Design the part that keeps a 47 mm ball bearing in its aluminium hub when the motor shaft is pushed inward with 180 N. The bearing's outer ring stands 0.3 mm proud of the hub; its end face runs from 40 to 47 mm diameter, and everything inside 40 mm turns or is a seal that must not be touched. Three M4 threads lie in the hub's face on a 57 mm circle, the surrounding pocket is about 90 mm across, and the motor's windings and their insulation begin 7.5 mm behind the bearing. 20,000 a year, in a dry, closed space.

A flat washer shape is enough: 1.5 mm galvanised DX51D, with holes and outline cut in one stroke of a compound die. The zinc coat is sufficient in a closed motor.

- The 41 mm bore clears the seal and the turning ring, and still bears on 2 mm of the outer ring's face, inside its rounded corner.
- The outside is 68 mm, which leaves 3.25 mm of metal beyond each 4.5 mm screw hole.
- Because the bearing stands 0.3 mm proud, the flat plate lands on it first, and the screws clamp the ring before they bend the plate down to the hub, which takes part of their force.
- The 180 N is 60 N a screw, which is little for an M4 thread.
- Plate and M4 cap heads take 5.5 mm of the 7.5 mm before the windings' insulation.

The model, in CadQuery:

```python
"""Bearing plate."""

import cadquery as cq

CLEAR = {3: 3.4, 4: 4.5, 5: 5.5}
PLATE_D = 68
PLATE_BORE = 41
PLATE_T = 1.5
PLATE_PCD = 57
PLATE_SCREWS = 3

result = (
    cq.Workplane("XY")
    .circle(PLATE_D / 2)
    .circle(PLATE_BORE / 2)
    .extrude(PLATE_T)
    .faces(">Z")
    .workplane(origin=(0, 0, PLATE_T))
    .polarArray(PLATE_PCD / 2, 90, 360, PLATE_SCREWS)
    .hole(CLEAR[4])
)
```
